- Carries defrost water from a gutter inside a freezing chamber, out through the insulated back wall and down to a drain stub.
- Datum: centre of the outlet hole, on the wall's inner face. The hole is 9.7 mm across in 1 mm sheet. Beside it the gutter's floor lies 3.9 mm below the centre.
- Behind the sheet, a level 14 mm bore runs through 40 mm of foam.
- The stub stands upright, 72 mm straight behind the datum. Its mouth is 270 mm below the datum, with a 9.6 mm bore. Another pipe fills it from 60 mm below the mouth.
- Silicone sealant holds and seals the pipe in the sheet's hole and in the stub.
- Flow: a 60 W heater melts at most 60 / 334 = 0.18 g/s. There is no pressure.
- Chamber at −40 °C, cabinet at about 20 °C. Water and 70% ethanol pass through.
- 200 a year.

The water has to leave by gravity, and the pipe crosses the insulation, so it should lead in little heat. I use stainless 304 tube, 9.52 mm outside with a 0.7 mm wall. Over 41 mm and 60 K its 19.4 mm² section lets in at most 15 × 19.4e-6 × 60 / 0.041 = 0.4 W. Copper, at about 390 W/mK, could pass 11 W.

The first leg falls at 2.8°. That is nearly all the foam's bore allows: at the rear face the tube is 2 mm lower and has about 0.2 mm left beneath it. The inlet end sits 0.3 mm behind the wall's inner face, so its tilted rim stays clear of the gutter's floor. The bottom of its bore is 0.2 mm below the gutter's floor.

One bend of 24 mm radius starts 8 mm behind the foam, so only straight tube lies in the bore. The upright leg enters the stub by 15 mm.

CAD program (CadQuery, mm):

```python
"""Gutter pipe. Origin: centre of its inlet end, 0.3 mm behind the datum; Y points to the rear, Z up."""

from math import tan
import cadquery as cq

Y = cq.Vector(0, 1, 0)
O = (0, 0, 0)
DECK = 700
ROOM_Y = 250
OUTLET, DOWNPIPE = (-138, ROOM_Y, 1000.5), (-138, 322)
LINE_D = 9.52
PIPE_WALL = 0.7
LINE_R = 24
GUTTER_PIPE = [cq.Vector(OUTLET) + Y * 0.3, cq.Vector(*DOWNPIPE, 997), cq.Vector(*DOWNPIPE, DECK + 15)]

a, b, c = [p - GUTTER_PIPE[0] for p in GUTTER_PIPE]
into, out = (b - a).normalized(), (c - b).normalized()
lead = LINE_R * tan(into.getAngle(out) / 2)
bend_start = b - into * lead
bend_end = b + out * lead

line = (
    cq.Workplane("YZ")
    .moveTo(a.y, a.z)
    .lineTo(bend_start.y, bend_start.z)
    .tangentArcPoint((bend_end.y, bend_end.z), relative=False)
    .lineTo(c.y, c.z)
    .wire()
)

result = (
    cq.Workplane(cq.Plane(origin=O, xDir=(1, 0, 0), normal=into))
    .circle(LINE_D / 2)
    .circle(LINE_D / 2 - PIPE_WALL)
    .sweep(line)
)
```
